Magnet body of a spring-applied holding brake; 20,000 a year. The datum is its front face, which attracts the armature.
- Armature: flat steel ring, Ø19 to Ø44, with three 4.6 mm notches at the front screws. It must come in across 0.2 mm against 78 N, with 230 ampere-turns from a hot coil.
- Coil on a spool Ø24.2 to Ø33.8, 14.8 long. Its socket, 5.8 wide and 4.4 deep, is centred 19.5 from the axis at 180° and faces forward; wires arrive from the front. Behind the socket, the spool's lug, 5.8 wide, and its soldered pins reach 17 behind the datum.
- Six springs, Ø3, push the armature. They must be 12.15 long at a gap of 0.15.
- Housing: bore Ø44.05, wall 18 behind the datum. M2.5 screws enter from front and rear on radius 19.5, at 0/120/240°.
- A ball bearing's outer ring, Ø16 to Ø19, presses on the back. Its inner ring, Ø11.5, turns, as does the Ø10.5 shaft.

The flux has to cross two gaps, so the pole areas decide the pull. The inner pole overlaps the armature from Ø19 to Ø24, or 169 mm². The outer one, Ø34 to Ø44 less holes, slot and notches, has about 470 mm². With 230 ampere-turns over 0.2 mm they carry 0.18 mWb and pull about 100 N, before losses in the iron. Behind the coil 2.7 mm of metal remain, 204 mm² at its inner edge, which carry that flux at 0.9 T.

Every pocket runs along the axis, so the body is pressed from soft iron powder and sintered. Spring pockets and threads are drilled afterwards. Pole face, back and outside are ground, and steam treatment protects the surface.

The coil pocket is 15.3 mm deep. A 6.6 mm slot through the rim takes socket and wires. It runs the full 18 mm, because the lug's pins end 1.7 mm deeper than the pocket. The spring pockets are 12 mm deep, which with the 0.15 gap gives the asked length. A relief of Ø16 × 1.5 in the back keeps it off the bearing's inner ring.

The model, in CadQuery:

```python
"""Brake yoke."""

import math
import cadquery as cq

LEAD_IN = 0.3
BRAKE_D, YOKE_L, YOKE_BORE, POST_R = 44, 18, 11.5, 19.5
YOKE_RELIEF_D, YOKE_RELIEF_L = 16, 1.5  # the yoke touches the bearing's outer ring only
YOKE_THREAD_L = 6
COIL_ID, COIL_OD, COIL_DEPTH, LEAD_SLOT = 24, 34, 15.3, 6.6
POST_ANGLES = [0, 120, 240]
SPRING_ANGLES = [a + side for a in POST_ANGLES for side in (40, 80)]
SPRING_POCKET_D = 3.2
SPRING_POCKET_L = 12


def polar(r, degrees):
    return r * math.cos(math.radians(degrees)), r * math.sin(math.radians(degrees))


def tap_drill(d):
    return {1.6: 1.25, 2: 1.6, 2.5: 2.05}[d]


def yoke_blank():
    """The coil's socket and plug lie in its slot."""
    slot = cq.Workplane("XY").center(-COIL_OD / 2 - 4, 0).rect(8, LEAD_SLOT).extrude(YOKE_L)
    return (
        cq.Workplane("XY")
        .circle(BRAKE_D / 2)
        .extrude(YOKE_L)
        .faces(">Z")
        .edges()
        .chamfer(LEAD_IN)
        .faces(">Z")
        .workplane()
        .cboreHole(YOKE_BORE, YOKE_RELIEF_D, YOKE_RELIEF_L)
        .cut(slot)
    )


def coil_pocket():
    return (
        cq.Workplane("XY")
        .circle(COIL_OD / 2)
        .circle(COIL_ID / 2)
        .extrude(COIL_DEPTH)
        .center(-POST_R, 0)
        .rect(8, LEAD_SLOT)
        .extrude(COIL_DEPTH)
    )


def pins(angles, d, length, z=0):
    return (
        cq.Workplane("XY", origin=(0, 0, z))
        .pushPoints([polar(POST_R, a) for a in angles])
        .circle(d / 2)
        .extrude(length)
    )


result = (
    yoke_blank()
    .cut(coil_pocket())
    .cut(pins(SPRING_ANGLES, SPRING_POCKET_D, SPRING_POCKET_L))
    .cut(pins(POST_ANGLES, tap_drill(2.5), YOKE_L))
    .cut(pins(POST_ANGLES, 2.5, YOKE_THREAD_L))
    .cut(pins(POST_ANGLES, 2.5, YOKE_THREAD_L, z=YOKE_L - YOKE_THREAD_L))
)
```
